- Upright of a candle stand; it carries a seesaw lever near its top.
- Datum: top face of the base bar, on the post's axis. The bar is 5 mm thick, with an 8 mm round hole there and 29 mm of space beneath.
- Lever pivot: 293 mm up, on a 5.5 mm pin that must turn freely.
- The lever is a fork of two strips, 12 mm deep and 10.8 mm apart. It is lowered over the post from above and needs 0.5 to 1 mm of total side play.
- From 9.5 mm ahead of the pivot the strips close in. The post's front face stops them there, and must allow at least 34 degrees either way from level.
- Worst load: 50 N at 137 mm from the axis. The post must not turn in the bar.
- Height limit: 341 mm above the datum.
- 200 a year, for dry rooms.

Square bar gives the fork flat sides to run along and a flat front to stop against. S235, 10 mm square, leaves 0.8 mm of side play and lets the lever turn about 37 degrees either way. The pivot hole is 5.8 mm, for 0.3 mm of play.

The lowest 90 mm tapers from square to 8 mm round, so the foot wedges in its hole. It passes through the bar and is peened hot into a head 12.8 mm across. A round foot could still turn, so the head is also welded.

The foot is the weakest section: 50 N × 137 mm = 6.9 N m over 50.3 mm³ gives 136 MPa, against 235 MPa yield.

The top, 328 mm up, is hammered out to about 15 mm wide. It spreads only in the lever's plane and thins to 6 mm the other way, so the fork still passes over it.

CAD program (CadQuery, mm):

```python
"""Post."""

from math import sqrt
import cadquery as cq

PEEN_WIDE, PEEN_HIGH = 1.6, 0.5  # a hammered tail, in shank diameters; it is waxed over once set
BAR_T = 5
POST_W, POST_H, PIVOT_H = 10, 328, 293
FOOT_TAPER = 90
FOOT_D = 8  # the whole foot goes through the bar, is peened tight and welded underneath
FLARE_H, FLARE_W, FLARE_T, FLARE_R = 20, 16, 6, 4
PIN_D, PIN_PLAY = 5.5, 0.3  # the tail is hammered against a shoulder, so it does not draw the fork shut


def peened(d, grip):
    """A shank that goes down through grip and is hammered over below it."""
    end = -grip - PEEN_HIGH * d
    return (
        cq.Workplane("XZ")
        .polyline([(0, 0), (d / 2, 0), (d / 2, -grip), (PEEN_WIDE * d / 2, -grip), (d / 2, end), (0, end)])
        .close()
        .revolve(360, (0, 0, 0), (0, 1, 0))
    )


post = (
    cq.Workplane("XZ")
    .polyline([
        (-POST_W / 2, 0),
        (POST_W / 2, 0),
        (POST_W / 2, POST_H - FLARE_H),
        (FLARE_W / 2, POST_H),
        (-FLARE_W / 2, POST_H),
        (-POST_W / 2, POST_H - FLARE_H),
    ])
    .close()
    .extrude(POST_W / 2, both=True)
    .edges("|Y and >Z")
    .fillet(FLARE_R)
)

# the top thins as it spreads under the hammer
thinning = (
    cq.Workplane("YZ")
    .polyline([(POST_W / 2, POST_H - FLARE_H), (POST_W / 2, POST_H), (FLARE_T / 2, POST_H)])
    .close()
    .extrude(FLARE_W, both=True)
)
post = post.cut(thinning).cut(thinning.mirror("XZ"))

# the foot is drawn from square to round
foot = (
    cq.Workplane("XZ")
    .polyline([(FOOT_D / 2, 0), (POST_W, 0), (POST_W, FOOT_TAPER), (POST_W / sqrt(2), FOOT_TAPER)])
    .close()
    .revolve(360, (0, 0, 0), (0, 1, 0))
)
post = post.cut(foot).union(peened(FOOT_D, BAR_T))

pivot = (
    cq.Workplane("XZ", origin=(0, 0, PIVOT_H))
    .circle((PIN_D + PIN_PLAY) / 2)
    .extrude(POST_W, both=True)
)
result = post.cut(pivot)
```
